- One of two upright posts at the front of a massage cart's welded steel frame.
- Heights count from the post's foot, which stands on a flat steel bar.
- Outer side: flat rails, 30 mm high, centred at 104, 259, 414 and 678 mm. The top one carries a push handle, and its upper edge is at 693 mm.
- Rear side: a sloping member, 30 mm square, centred at 627 mm.
- Inner side: a cross member, 30 mm square, centred at 678 mm.
- Load at 678 mm: 200 N fore and aft, or 400 N upward on a grip 90 mm outside the post's middle. The robot arm adds up to 500 N along the post.
- Dry, inside a cabinet.
- 400 a year.

The rails and members that meet this post are all 30 mm wide, so a 30 mm square tube gives each of them a flat face to weld to. The length follows from the top rail: 693 mm, with both ends sawn square.

For the wall I treat the post as if it stood alone, without help from the sloping member. Then 200 N × 678 mm = 136 N m at the foot. A 30 × 30 × 2 tube has a section modulus of about 1,800 mm³, so the stress is 75 MPa, a third of S235's yield. The 500 N along the post adds about 2 MPa. The lift bends the post less: 400 N × 90 mm is 36 N m.

Stock tube in S235 welds easily and needs only a saw. The post has no holes of its own, as the rails carry all the threads. The top stays open and can take a standard plug.

The model, in CadQuery:

```python
"""Front post. Square tube along z; each end's mitre rises toward +x by its angle."""

import cadquery as cq

HANDLE_Z = 824
PLATE_Z = 124
BASE_T = 12
TUBE = 30
TUBE_WALL = 2
FOOT_BAR = (40, 10)
RAIL = (30, 8)
FRAME_Z = PLATE_Z + BASE_T + FOOT_BAR[1]
FRONT_POST_L = HANDLE_Z + RAIL[0] / 2 - FRAME_Z
length = FRONT_POST_L

bore = (
    cq.Workplane("XY")
    .rect(TUBE - 2 * TUBE_WALL, TUBE - 2 * TUBE_WALL)
    .extrude(length)
    .edges("|Z")
    .fillet(TUBE_WALL)
)

tube = (
    cq.Workplane("XY")
    .rect(TUBE, TUBE)
    .extrude(length)
    .edges("|Z")
    .fillet(2 * TUBE_WALL)
    .cut(bore)
)

result = tube
```
